First gear of a small servo's reduction, fixed on the motor's shaft. Heights count from the motor's front face.

- Shaft: 0.6 mm diameter with a flat 0.1 mm deep, ending at 1.1 mm.
- It drives a nylon wheel of 42 teeth at 4.2:1. The wheel has module 0.15, 20° flanks, no profile shift and a tip radius of 3.34 mm. Its axis is 4 mm away and its face runs from 0.15 to 0.75 mm.
- Motor and pinion are fitted together through a hole of 2.3 mm.
- A fixed post stands above at 1.5 mm.
- Stall torque 0.17 mN m, both ways; up to about 34,000 rpm.
- It must not slip on the shaft, though moulded holes vary.
- 200,000 a year, greased once for life.

A ratio of 4.2 to a 42-tooth wheel means 10 teeth. So few would be undercut at 20°, so the profile is shifted out by 0.55 module and the tip cut to 0.96 mm radius, which passes the 2.3 mm hole with 0.19 mm to spare.

The pinion is 1 mm high and sits from 0.1 to 1.1 mm, overlapping the wheel's whole face at both ends. It is moulded in PA6; at this volume that is cheaper than cutting each one.

The hole is 0.58 mm with a flat, so torque goes through the flat and not through friction. Two crush ribs opposite press the shaft against it and still grip if the hole comes out large. Between the hole and the tooth roots 0.33 mm of wall remains. A small chamfer at the mouth leads the shaft in. The pin gate feeds the free upper face, away from the motor.

The part in CadQuery (millimetres):

```python
"""Motor pinion. Pressed on the flat of the motor's shaft. Its origin is the middle of its underside, 0.1 above the motor's front face."""

from math import acos, cos, degrees, pi, radians, sin, tan
import cadquery as cq

FINE_LEAD_IN = 0.15
LEAD_ANGLE = 30
CENTRES = 4
PRESS = 0.02
CRUSH = 0.045
CRUSH_R = 0.12
# Teeth: module, count, pressure angle, shift, tip radius
FINE_PINION, FINE_WHEEL = (0.15, 10, 20, 0.55, 0.96), (0.15, 42, 20, 0, 3.34)
TIP_CLEAR = 0.04
PINION_H = 1
MOTOR_SHAFT = 0.6
MOTOR_FLAT = 0.1


def polar(r, angle):
    return r * cos(radians(angle)), r * sin(radians(angle))


def involute_teeth(gear, mate):
    """A spur gear's outline, with a tooth on +x and round roots that clear the tips of its mate."""
    module, count, pressure_angle, shift, tip = gear
    *_, mate_tip = mate
    pitch = module * count / 2
    base = pitch * cos(radians(pressure_angle))
    root = CENTRES - mate_tip - TIP_CLEAR
    fillet_top = root + 0.35 * module
    start = max(base, fillet_top)

    def half_tooth(r):
        def involute(radius):
            return tan(acos(base / radius)) - acos(base / radius)

        return degrees((pi / 2 + 2 * shift * tan(radians(pressure_angle))) / count + involute(pitch) - involute(r))

    radii = [start + (tip - start) * f for f in (0, 0.15, 0.4, 0.7, 1)]
    step, foot = 360 / count, half_tooth(start)
    teeth = cq.Workplane("XY").moveTo(*polar(fillet_top, -foot))
    for k in range(count):
        middle = k * step
        if fillet_top < base:
            teeth = teeth.lineTo(*polar(base, middle - foot))
        teeth = (
            teeth.spline([polar(r, middle - half_tooth(r)) for r in radii[1:]], includeCurrent=True)
            .threePointArc(polar(tip, middle), polar(tip, middle + half_tooth(tip)))
            .spline([polar(r, middle + half_tooth(r)) for r in radii[-2::-1]], includeCurrent=True)
        )
        if fillet_top < base:
            teeth = teeth.lineTo(*polar(fillet_top, middle + foot))
        teeth = teeth.threePointArc(
            polar(root, middle + step / 2), polar(fillet_top, middle + step - foot)
        )
    return teeth.close()


def tight_hole(d, depth, flat=0.0, press=PRESS, ribs=3):
    """A hole with crush ribs for a shaft of d, which may have a flat toward +x."""
    crush_ribs = (
        cq.Workplane("XY")
        .polarArray(d / 2 - CRUSH + CRUSH_R, 0, 360, ribs)
        .circle(CRUSH_R)
        .extrude(depth)
    )
    beyond_flat = (
        cq.Workplane("XY")
        .box(d, d, depth, centered=(False, True, False))
        .translate((d / 2 - flat, 0, 0))
    )
    return cq.Workplane("XY").circle((d - press) / 2).extrude(depth).cut(crush_ribs).cut(beyond_flat)


def lead_in(d, depth):
    """The chamfer at the mouth of a hole of d that runs along +z from the origin, and at the ends of its crush ribs."""
    slope = tan(radians(LEAD_ANGLE))
    return cq.Workplane(
        obj=cq.Solid.makeCone(d / 2 + depth * slope, d / 2 - 2 * CRUSH, depth + 2 * CRUSH / slope)
    )


result = (
    involute_teeth(FINE_PINION, FINE_WHEEL)
    .extrude(PINION_H)
    .cut(tight_hole(MOTOR_SHAFT, PINION_H, MOTOR_FLAT))
    .cut(lead_in(MOTOR_SHAFT, FINE_LEAD_IN / 2))
)
```
